In the universal joints of a robot's tool-turning shaft, a centre piece holds four bearing pins, at 90° to each other in one plane. Each pin has an 8 h5 journal that enters the piece and seats on its end face, and an M5 stud 6 mm long beyond that. Two yokes embrace the piece, each with a 24 mm gap between its ears; the nearer yoke floor, with its fitting, lies 24 mm from the joint's centre, and the joint bends up to 50°. Peak torque is 9 N·m, which at full bend puts up to 384 N on each pin, 18.25 mm from the centre; a stall against the shaft's end stops pulls with 3.3 kN, shared by two pins. Cleaning water reaches it, and 600 are needed a year.

Four pins must meet at one centre, so the seats matter more than the outside. The cross is milled from square bar in 17-4 PH stainless, which stands the water. The bar is bought already aged to H1025, so no heat treatment follows that could move the seats. Stainless 303 would cut faster, but is too soft for a stall, as the seats show.

It is 23.4 mm square, leaving 0.3 mm to each ear. Its rounded corners reach 15.3 mm from the centre, well clear of the yoke's floor.

Each side has an 8 H7 seat, 3 mm deep, then M5. The seat centres the journal and takes the shear, and its floor gives the pin a face to be tightened against. In a stall 1,650 N on 8 × 3 mm makes 69 MPa. But this force acts 8.05 mm out from the seat's middle and tips the pin with 13.3 N·m. The stud and the pressed half of the floor must hold that. The pin's end has a 0.3 mm chamfer, so it meets the floor in a ring 7.4 mm outside and 5 mm inside: 6.65 kN at 2.0 mm from the pin's axis, on 11.7 mm², makes 570 MPa. Stainless 303 yields at about 240 MPa, so a stall would leave the pins loose. 17-4 PH aged to H1025 yields at 1,000 MPa, 1.75 times what the stall asks.

The studs end 2.7 mm from the centre, so opposite pins do not touch. At 12 mm thickness 2 mm of metal is left on each side of a seat.

The model, in CadQuery:

```python
"""Joint cross."""

import cadquery as cq

NEEDLE_BORE = 8
CROSS_W, CROSS_T, CROSS_SEAT = 23.4, 12, 3  # 17-4 PH stainless bar, aged to H1025: 303 yields under the pins in a stall

cross = cq.Workplane("XY").box(CROSS_W, CROSS_W, CROSS_T).edges("|Z").fillet(3)

for side in (">X", ">Y"):
    cross = cross.faces(side).workplane(centerOption="CenterOfBoundBox").hole(5)

for side in (">X", ">Y", "<X", "<Y"):
    cross = cross.faces(side).workplane(centerOption="CenterOfBoundBox").hole(NEEDLE_BORE, CROSS_SEAT)

result = cross
```
